One catch for two places, so twenty a year. Fingers turn it about a fixed 2.9 x 19 screw, with a 0.5 mm nylon washer on each side, and the screw needs at least 11 mm in the wood behind.

First place: a cabinet door whose free edge is 8 mm from the screw. The catch must lap at least 12 mm over the door, and clear it completely when turned a quarter. A pull on the door puts up to 20 N on the catch.

Second place: under a folding stool, where it holds up a 12 mm round rung. The rung's axis is 20 mm from the screw, and the catch must reach past it. A leg's face lies 8.8 mm to one side of the screw. The load here is only the weight of the legs, about 4 N. Terrace air, no oil.

The rung sets the length. Its axis is 20 mm out, so an arm of 25 mm passes it by 5 mm. The same arm laps 17 mm over the door. I make both arms equal, which gives 50 mm overall and a catch that works whichever end is turned in.

Width is limited by the door's edge at 8 mm. At 12 mm wide, half is 6 mm, which clears the door by 2 mm when turned and also fits beside the leg. Full round ends leave no corners to catch.

At 6 mm thick, with two washers, 12 mm of the screw is left for the wood. The weakest section is at the 3.2 mm hole: (12 - 3.2) x 6² / 6 = 53 mm³. Even with 20 N at the very tip that is 20 x 25 / 53 = 9.4 MPa, easy for beech with its grain lengthwise. It is routed from planed strip.

The model, in CadQuery:

```python
"""Turn button."""

import cadquery as cq

BUTTON_SCREW_CLEAR = 3.2
BUTTON_L, BUTTON_W, BUTTON_T = 50, 12, 6  # turn buttons, on the door and under the rung

button = (
    cq.Workplane("XY")
    .slot2D(BUTTON_L, BUTTON_W)
    .extrude(BUTTON_T)
    .faces(">Z")
    .workplane(origin=(0, 0, BUTTON_T))
    .hole(BUTTON_SCREW_CLEAR)
)

result = button
```
